This part lets a gloved hand lift a small furnace boat, and lets a hook of 3 to 5 mm round rod draw it out of a tube. It stands on the boat's upright end face, which is flat from 3 to 9.4 mm above the underside and for 14.5 mm either side of centre, and expands 0.55 millionths per kelvin. It may stand out 20 mm at most. The hook's tip needs 3 mm of free height below the part when the boat is on a shelf. Design for a 20 N pull straight out and a 10 N knock up or down at the tip; the filled boat weighs only 20 g. It sees 1,100 °C, oxygen, vacuum down to 0.001 mbar and nitric acid. Make 300 a year.

A hook needs an eye, and the knock calls for two feet. I bend one length of 3.5 mm fused quartz rod in the flame round a graphite mandrel. Solid rod traps no gas in vacuum, and quartz matches the end face's expansion.

The loop is 15 mm across with an 8 mm eye, so a 5 mm hook has 3 mm of play. It turns through 240°, then each neck turns back 30° into a 0.5 mm straight end, cut square to the face. It stands out 13.75 mm. Set at mid-flat, it leaves 4.45 mm below.

The knock acts 12 mm out: 120 N·mm over two sections of 4.2 mm³ is 14 MPa, against 29 MPa allowed briefly. A single stem would see 28.5 MPa. The 20 N pull gives an estimated 6.4 MPa at filleted feet, against 6.9 MPa for repeated loads, and needs a test.

The model, in FreeCAD:

```python
"""Ring handle. A loop of rod for a pull hook of 3 to 5; its two cut ends stand square on the end wall.

The origin is the middle of the eye, 6.25 out from the end face and 6.2 above the boat's underside; X points to the boat, Z up.
"""

import math

import FreeCAD as App
import Part
from FreeCAD import Vector

ROD_D = 3.5
RING_D = 15
NECK_ANGLE = 30  # the bow closes in by this on each side, and each neck turns back by as much
LEG = 0.5  # straight ends, parted off after bending
RING_R = (RING_D - ROD_D) / 2
BOW_ANGLE = 180 + 2 * NECK_ANGLE


def polar(angle):
    a = math.radians(angle)
    return Vector(RING_R * math.cos(a), RING_R * math.sin(a), 0)


def across(p):
    return Vector(p.x, -p.y, p.z)


bow_end = polar(180 - BOW_ANGLE / 2)
neck_center = bow_end * 2
neck_mid = neck_center + polar(270 - NECK_ANGLE / 2)
neck_end = neck_center + Vector(0, -RING_R, 0)
leg_end = neck_end + Vector(LEG, 0, 0)

path = Part.Wire([
    Part.LineSegment(leg_end, neck_end).toShape(),
    Part.Arc(neck_end, neck_mid, bow_end).toShape(),
    Part.Arc(bow_end, Vector(-RING_R, 0, 0), across(bow_end)).toShape(),
    Part.Arc(across(bow_end), across(neck_mid), across(neck_end)).toShape(),
    Part.LineSegment(across(neck_end), across(leg_end)).toShape(),
])
profile = Part.Wire([Part.makeCircle(ROD_D / 2, leg_end, Vector(-1, 0, 0))])
ring = path.makePipeShell([profile], True, False)

result = ring
Part.show(result)
```
